Two batteries stand side by side at the bottom of a buoy's round pod and must not shift as it rolls. Datum: the pod's axis.

- Each battery: 181 × 77 × 167 high, 3.3 kg, upright corners of radius 7. They lie long side to long side, 1 apart, centred on the axis.
- Pod: 250 inside, entered from above through a ring of 247 bore.
- The cradle lies loose on a flat steel disc, 244 across. The batteries are held down from above by other parts.
- Four hexagon posts, 10 across flats, rise through it at (±30, ±92).
- Sideways load: 130 N.
- It is lifted out by hand past posts and ring, and must not jam.
- It must not conduct, and must bear condensation.
- 25 a year.

Shifting is stopped by a shallow pocket, and the pod's own wall stops the cradle. So it is a disc 246 across: 0.5 free on each side in the ring, 2 in the pod.

HDPE sheet insulates, ignores damp and slides on steel. At 25 a year it is milled, in one set-up from above.

The pocket is 183 × 156 and 6 deep in a thickness of 15. That gives the pair 1 at each end and 0.5 at each side. Its corners have a radius of 6.5, which clears the batteries' 7 and leaves 5 of rim where the pocket comes nearest to the edge.

Jamming is the real risk. A disc that tilts on four posts can lock like a drawer, so the post holes are 17 for a hexagon 11.5 over its corners. Two finger holes of 24, at (0, ±98), lie opposite each other on the middle line, so it comes up level.

CAD program (build123d, mm):

```python
"""Battery cradle."""

from build123d import *

BATTERY, BATTERY_GAP = (181, 77, 167), 1  # two lie side by side
INSERT_D = 246  # it passes the ring, and the pod's wall steadies it
CRADLE_T, CRADLE_FLOOR = 15, 9
FINGER_D, FINGER_Y = 24, 98  # a hole on each side lifts the cradle level
POST_X = 30
POST_Y = 92
POSTS = [(sx * POST_X, sy * POST_Y) for sx in (-1, 1) for sy in (-1, 1)]
BOTTOM = (Align.CENTER, Align.CENTER, Align.MIN)
CRADLE_POCKET = (BATTERY[0] + 2, 2 * BATTERY[1] + BATTERY_GAP + 1, 6.5)  # long, wide, corner radius
CRADLE_HOLE = 17  # wide enough that a cocked cradle can't lock on the posts
FINGER_HOLES = [(0, side * FINGER_Y) for side in (-1, 1)]

with BuildPart() as cradle:
    Cylinder(INSERT_D / 2, CRADLE_T, align=BOTTOM)
    with BuildSketch(Plane.XY.offset(CRADLE_FLOOR)):
        RectangleRounded(*CRADLE_POCKET)
    extrude(amount=CRADLE_T, mode=Mode.SUBTRACT)
    with Locations(POSTS):
        Hole(CRADLE_HOLE / 2)
    with Locations(FINGER_HOLES):
        Hole(FINGER_D / 2)

result = cradle.part
```
